A single-use cryogenic vial needs a screw cap that gloved fingers free in about half a turn, and that seals a polypropylene tube against 95 kPa at temperatures down to -196 °C. Measured down from the tube's rim, the mouth narrows from 9.55 to 9.3 mm over the first 0.8 mm and then runs on almost straight; the neck is 10.4 mm outside and ends at 12.1 mm on the shoulder of a 12.5 mm barrel; its two right-hand thread ridges, each 165° long with 3.6 mm lead and 11.15 mm crests, have 15° lower flanks that begin at 9.8 mm. The closed vial must pass 12.7 mm holes, the cap may rise 4 mm above the rim and must hold a colour disc, 10.3 by 0.8 mm, in its top, and it has to survive 0.25 N m at a rate of 2,000,000 pieces a year.

Polypropylene again, so that cap and tube shrink together and the seal keeps its squeeze in the cold. A 0.4 mm lip, thinner than the 0.55 mm neck, hangs 2.3 mm into the mouth. Its bead, 9.54 mm across and 1.8 mm down, presses by 0.24 mm on the diameter, and half a turn lifts it out of the seat. The flat roof stops on the rim while the skirt is still 0.3 mm off the shoulder.

The skirt is flush at 12.5 mm and 0.6 mm thick. Its ridges reach in to 10.62 mm and pull on 15° flanks, which hardly spread it. Above them a 10.6 mm band backs the neck. The thread runs on into this band, so an injection mould's core can unscrew.

Twelve pairs of grooves, open at the top, give grip and draw straight out of the cavity. The disc wedges in a 10.3 mm recess with 2° walls and rests on a ring.

The model, in CadQuery:

```python
"""Cap, top up; z = 0 is the edge of its skirt, 11.8 mm below the tube's rim when closed.

HEIGHT, SHOULDER_Z, RIM_Z, THREAD_Z and CAP_Z are heights above the vial's foot instead.
"""

import math
import cadquery as cq

HEIGHT = 73
EDGE_R = 0.15
SHOULDER_Z = 58.7
BARREL_TOP_D = 12.5
BORE_TOP_D = 9.3
RIM_Z = 70.8
SEAL_EDGE_R = 0.1
LIP_H, LIP_T, LIP_FLARE = 2.3, 0.4, 5  # thinner than the neck, so that the lip takes most of the squeeze
LIP_ROOT_D, LIP_TIP_D = 9.2, 9.3  # the stiff root stays clear of the seat, and the tip leads into the mouth
BEAD_DEPTH, BEAD_R = 1.8, 0.5
LIP_SQUEEZE = 0.25  # on the diameter: it still presses with lip and seat each 0.1 off
PITCH = 1.8
STARTS = 2
LEAD = PITCH * STARTS
THREAD_Z, THREAD_ANGLE = 61, 150  # where the loaded flanks begin
CAP_ARC = 560
RUN_OUT = 20
RIDGE_W, LOAD_FLANK, BACK_FLANK = 0.75, 15, 45  # a buttress, whose pull hardly spreads the skirt
NECK_CREST_D, FLANK_PLAY, THREAD_SUNK = 11.15, 0.02, 0.1
CAP_Z = SHOULDER_Z + 0.3  # the rim seats before the skirt lands
CAP_D, CAP_H = BARREL_TOP_D, HEIGHT - CAP_Z
ROOF_Z = RIM_Z - CAP_Z
SKIRT_BORE_D = 11.3  # straight, as its core unscrews
BAND_Z, BAND_D = 6.8, 10.6  # the thick plain band starts below the grip grooves and backs the neck at the seal
CAP_CREST_D = BAND_D + 0.02  # the core's tip, which forms the band, leaves through the crests
GRIP_Z, GRIP_TOP_Z, GRIP_TOP_D = 7.3, 11.7, 12.4
CROWN_Z, CROWN_LOW_D, CROWN_TOP_D = 12, 11.75, 11.25
RECESS_D, RECESS_DEPTH, RECESS_DRAFT = 10.3, 1.3, 2  # its smooth wall grips the colour disc, which is sold apart
STEP_D, STEP_DEPTH, STEP_DRAFT = 8.4, 0.3, 15  # the floor sinks inside the ring on which the disc rests
GROOVE_PAIRS, GROOVE_ANGLES = 12, (-78, -66)
GROOVE_W, GROOVE_FLOOR_D, GROOVE_DRAFT = 0.75, 11.8, 0.6


def slope(degrees):
    return math.tan(math.radians(degrees))


def pyramid(base, tip):
    sides = [
        cq.Face.makeFromWires(cq.Wire.makePolygon([e.startPoint(), e.endPoint(), tip], close=True))
        for e in base.Edges()
    ]
    return cq.Solid.makeSolid(cq.Shell.makeShell([base, *sides]))


def thread(root_d, crest_d, z, arc):
    """All starts of a thread whose loaded flank rises from z; each end runs out to a point in the wall."""
    side = 1 if crest_d > root_d else -1  # the neck's ridge is loaded from below, the cap's from above
    middle, crest, back = (NECK_CREST_D + CAP_CREST_D) / 4, crest_d / 2, root_d / 2 - side * THREAD_SUNK
    profile = [(r, (r - middle) * slope(LOAD_FLANK)) for r in (back, crest)]
    profile += [(r, side * RIDGE_W - (r - middle) * slope(BACK_FLANK)) for r in (crest, back)]

    steps = math.ceil(arc / 180)  # half a turn at most in each
    turn_step = arc / steps
    rise = LEAD * turn_step / 360
    piece = cq.Wire.makeHelix(LEAD, rise, back)
    helix = cq.Wire.assembleEdges(
        [piece.moved(cq.Location((0, 0, n * rise), (0, 0, 1), n * turn_step)).Edges()[0] for n in range(steps)]
    )
    swept = (
        cq.Workplane("XZ")
        .polyline(profile)
        .close()
        .sweep(cq.Workplane(obj=helix), isFrenet=True, transition="transformed")
    )

    ridge = swept
    for selector, turn in (("<Z", -RUN_OUT), (">Z", arc + RUN_OUT)):
        end = swept.faces("%PLANE").faces(selector).val()
        angle = math.radians(turn)
        tip = cq.Vector(back * math.cos(angle), back * math.sin(angle), LEAD * turn / 360)
        ridge = ridge.union(cq.Workplane(obj=pyramid(end, tip)))

    return cq.Workplane().newObject(
        [ridge.val().moved(cq.Location((0, 0, z), (0, 0, 1), THREAD_ANGLE + 360 * n / STARTS)) for n in range(STARTS)]
    )


edge, crown, band = (SKIRT_BORE_D / 2, 0), (CROWN_TOP_D / 2, CAP_H), (BAND_D / 2, ROOF_Z)
step_z = BAND_Z - (SKIRT_BORE_D - BAND_D) / 2
lip_bore_r, lip_z = LIP_ROOT_D / 2 - LIP_T, ROOF_Z - LIP_H
roots = [(lip_bore_r, ROOF_Z), (LIP_ROOT_D / 2, ROOF_Z)]
tips = [(lip_bore_r + LIP_H * slope(LIP_FLARE), lip_z), (LIP_TIP_D / 2, lip_z)]
bead = ((BORE_TOP_D + LIP_SQUEEZE) / 2, ROOF_Z - BEAD_DEPTH)

# Skirt, grip band and crown outside; roof, lip, plain band and skirt inside
section = cq.Sketch().polygon([
    edge, (CAP_D / 2, 0), (GRIP_TOP_D / 2, GRIP_TOP_Z), (CROWN_LOW_D / 2, CROWN_Z), crown, (0, CAP_H),
    (0, ROOF_Z), roots[0], *tips, bead, roots[1], band, (BAND_D / 2, BAND_Z), (SKIRT_BORE_D / 2, step_z), edge,
])
for radius, points in ((EDGE_R, (edge, crown, band, *roots)), (SEAL_EDGE_R, tips), (BEAD_R, (bead,))):
    for r, z in points:
        section.vertices(cq.selectors.NearestToPointSelector((r, z, 0))).fillet(radius).reset()
cap = cq.Workplane("XZ").placeSketch(section).revolve(360, (0, 0, 0), (0, 1, 0))

# Recess for the maker's colour disc, and the ring step in its floor
for z, d, depth, draft in (
    (CAP_H, RECESS_D, RECESS_DEPTH, RECESS_DRAFT),
    (CAP_H - RECESS_DEPTH, STEP_D, STEP_DEPTH, STEP_DRAFT),
):
    cap = cap.cut(cq.Workplane("XY", origin=(0, 0, z)).circle(d / 2).extrude(-depth, taper=draft))
    cap = cap.edges("%CIRCLE").edges(cq.selectors.NearestToPointSelector((0, 0, z - depth))).fillet(EDGE_R)

# Grip grooves in pairs, which leave wide and narrow ribs in turn
for angle in GROOVE_ANGLES:
    cap = cap.cut(
        cq.Workplane("XY", origin=(0, 0, CROWN_Z))
        .polarArray((GROOVE_FLOOR_D + GROOVE_W) / 2, angle, 360, GROOVE_PAIRS)
        .rect(GROOVE_W, GROOVE_W)
        .extrude(GRIP_Z - CROWN_Z, taper=GROOVE_DRAFT)
    )

# The thread bears under the neck's, and runs on into the plain band so that its core can unscrew
cap = cap.union(thread(SKIRT_BORE_D, CAP_CREST_D, THREAD_Z - CAP_Z - FLANK_PLAY, CAP_ARC))

result = cap
```
